Each cold plate has two of these hose connections, so 40,000 a year. The socket stands on a 2 mm copper cover (top face z = 0) over a coolant pool 12 mm wide and 3.5 mm deep. The mouth is at z = 7.5.

The hose's elbow is given. Its O-ring seals in an 8 mm bore below z = 1.5, and its collar fits a 10 mm bore above that. A lock ring has four tabs, which need ways in 4 mm wide, set diagonally. They then turn 45 degrees in a groove 12.4 mm across, from z = 5.1 to 6.3, with 10.6 mm free between whatever retains them. Two sprung fingers come down on opposite sides, outside the 14 mm circle, and need notches 2.5 mm wide at z = 6.

Expect a 100 N pull on the hose at 10.5 bar. The socket's angle on the cover must be right without a jig. Coolant tolerates copper, not aluminium or plain steel.

Pull and pressure add up to 100 + 1.05 x 50 = 153 N on the elbow. Four lugs, 1.2 mm thick, hold it; each root bends under 38 N at 0.9 mm, which gives 25 MPa; soft copper yields near 60. A sideways pull goes into the 10 and 8 mm bores, and still needs a test.

The socket is copper, turned from bar and milled, then brazed to the cover. All cutting is done before brazing, so no chips get into the plate. Lead-ins of 30 degrees guide the O-ring and the collar.

The collar is 14 mm across. Two lobes, 17.5 mm over both and 6 mm high, carry the finger notches and widen the foot.

The spigot is 11 mm across and 3 mm long: through the cover and 1 mm into the pool, which leaves 2.5 mm beneath for the flow. Two flats, 10 mm apart, set the angle in a matching hole.

CAD program (FreeCAD, mm):

```python
"""Port socket. Stands on the cover at z = 0."""

import FreeCAD as App
import Part
from FreeCAD import Vector
from math import atan2, acos, cos, hypot, radians, sin, tan

SOCKET_D, SOCKET_H, LUG_D, LUG_T, GROOVE_D, GROOVE_W = 14, 7.5, 10.6, 1.2, 12.4, 1.2
ENTRY_W, ENTRY_R = 4, 0.8  # the tabs' four ways in, between the lugs
PILOT_D, PILOT_DEPTH, LEAD_IN, LEAD_ANGLE = 10, 6, 0.5, 30  # this bore and the next take the hose's side pull
PORT_D = 8  # the seal face, for an O-ring 6 x 1
LOBE_W, LOBE_L, LOBE_H, LOBE_R, LOBE_BLEND = 10, 17.5, 6, 3.5, 2
LOBE_NOTCH_W, LOBE_NOTCH_DEPTH, LOBE_NOTCH_R = 2.5, 0.4, 0.6
SPIGOT_D, SPIGOT_L, SPIGOT_FLATS = 11, 3, 10  # the flats set the socket's angle in the cover
LEAD_STEP = LEAD_IN * tan(radians(LEAD_ANGLE))


def upright_edges(shape):
    return [e for e in shape.Edges if abs(e.tangentAt(e.FirstParameter).z) > 0.99]


def spigot():
    flats = Part.makeBox(SPIGOT_FLATS, 2 * SPIGOT_D, SPIGOT_L, Vector(-SPIGOT_FLATS / 2, -SPIGOT_D, -SPIGOT_L))
    return Part.makeCylinder(SPIGOT_D / 2, SPIGOT_L, Vector(0, 0, -SPIGOT_L)).common(flats)


def lobes():
    """The collar with its two lobes, drawn as a quarter and mirrored."""
    collar_r = SOCKET_D / 2
    corner = Vector(LOBE_W / 2 - LOBE_R, LOBE_L / 2 - LOBE_R, 0)
    # the blend's centre, from the arcs it touches: the collar and the lobe's corner
    to_collar, to_corner = collar_r + LOBE_BLEND, LOBE_R + LOBE_BLEND
    d = hypot(corner.x, corner.y)
    angle = atan2(corner.y, corner.x) - acos((to_collar**2 + d**2 - to_corner**2) / (2 * to_collar * d))
    blend = Vector(to_collar * cos(angle), to_collar * sin(angle), 0)

    lobe_top = Vector(corner.x, LOBE_L / 2, 0)
    blend_start = corner + (blend - corner).normalize() * LOBE_R
    blend_end = blend * (collar_r / to_collar)
    collar_side = Vector(collar_r, 0, 0)
    corner_mid = corner + ((lobe_top + blend_start) * 0.5 - corner).normalize() * LOBE_R
    blend_mid = blend + ((blend_start + blend_end) * 0.5 - blend).normalize() * LOBE_BLEND
    collar_mid = (blend_end + collar_side).normalize() * collar_r

    origin, lobe_end = Vector(0, 0, 0), Vector(0, LOBE_L / 2, 0)
    outline = Part.Wire([
        Part.LineSegment(origin, lobe_end).toShape(),
        Part.LineSegment(lobe_end, lobe_top).toShape(),
        Part.Arc(lobe_top, corner_mid, blend_start).toShape(),
        Part.Arc(blend_start, blend_mid, blend_end).toShape(),
        Part.Arc(blend_end, collar_mid, collar_side).toShape(),
        Part.LineSegment(collar_side, origin).toShape(),
    ])
    quarter = Part.Face(outline).extrude(Vector(0, 0, LOBE_H))
    half = quarter.fuse(quarter.mirror(origin, Vector(1, 0, 0))).removeSplitter()
    return half.fuse(half.mirror(origin, Vector(0, 1, 0))).removeSplitter()


def lobe_notches():
    length = LOBE_L + 2 * LOBE_NOTCH_W
    notches = Part.makeBox(
        LOBE_NOTCH_W, length, LOBE_NOTCH_DEPTH,
        Vector(-LOBE_NOTCH_W / 2, -length / 2, LOBE_H - LOBE_NOTCH_DEPTH),
    ).cut(Part.makeCylinder(SOCKET_D / 2, SOCKET_H))
    return notches.makeFillet(LOBE_NOTCH_R, upright_edges(notches))


def entry():
    """One slot across the socket's mouth: two of its four ways in."""
    slot = Part.makeBox(
        ENTRY_W, 2 * GROOVE_D, LUG_T, Vector(-ENTRY_W / 2, -GROOVE_D, SOCKET_H - LUG_T)
    ).common(Part.makeCylinder(GROOVE_D / 2, 2 * SOCKET_H))
    return slot.makeFillet(ENTRY_R, upright_edges(slot))


floor, shoulder = SOCKET_H - LUG_T - GROOVE_W, SOCKET_H - PILOT_DEPTH

# the stepped bore
profile = [
    (0, -SPIGOT_L), (PORT_D / 2, -SPIGOT_L), (PORT_D / 2, shoulder - LEAD_IN), (PORT_D / 2 + LEAD_STEP, shoulder),
    (PILOT_D / 2, shoulder), (PILOT_D / 2, floor - LEAD_IN), (LUG_D / 2, floor), (LUG_D / 2, SOCKET_H), (0, SOCKET_H),
    (0, -SPIGOT_L),
]
bore = Part.Face(Part.makePolygon([Vector(r, 0, z) for r, z in profile])).revolve(
    Vector(0, 0, 0), Vector(0, 0, 1), 360
)
groove = Part.makeCylinder(GROOVE_D / 2, GROOVE_W, Vector(0, 0, floor))

socket = (
    lobes()
    .cut(lobe_notches())
    .fuse(Part.makeCylinder(SOCKET_D / 2, SOCKET_H))
    .removeSplitter()
    .fuse(spigot())
    .removeSplitter()
    .cut(bore)
    .cut(groove)
)
for angle in (-45, 45):
    socket = socket.cut(entry().rotated(Vector(0, 0, 0), Vector(0, 0, 1), angle))

result = socket.removeSplitter()
Part.show(result)
```
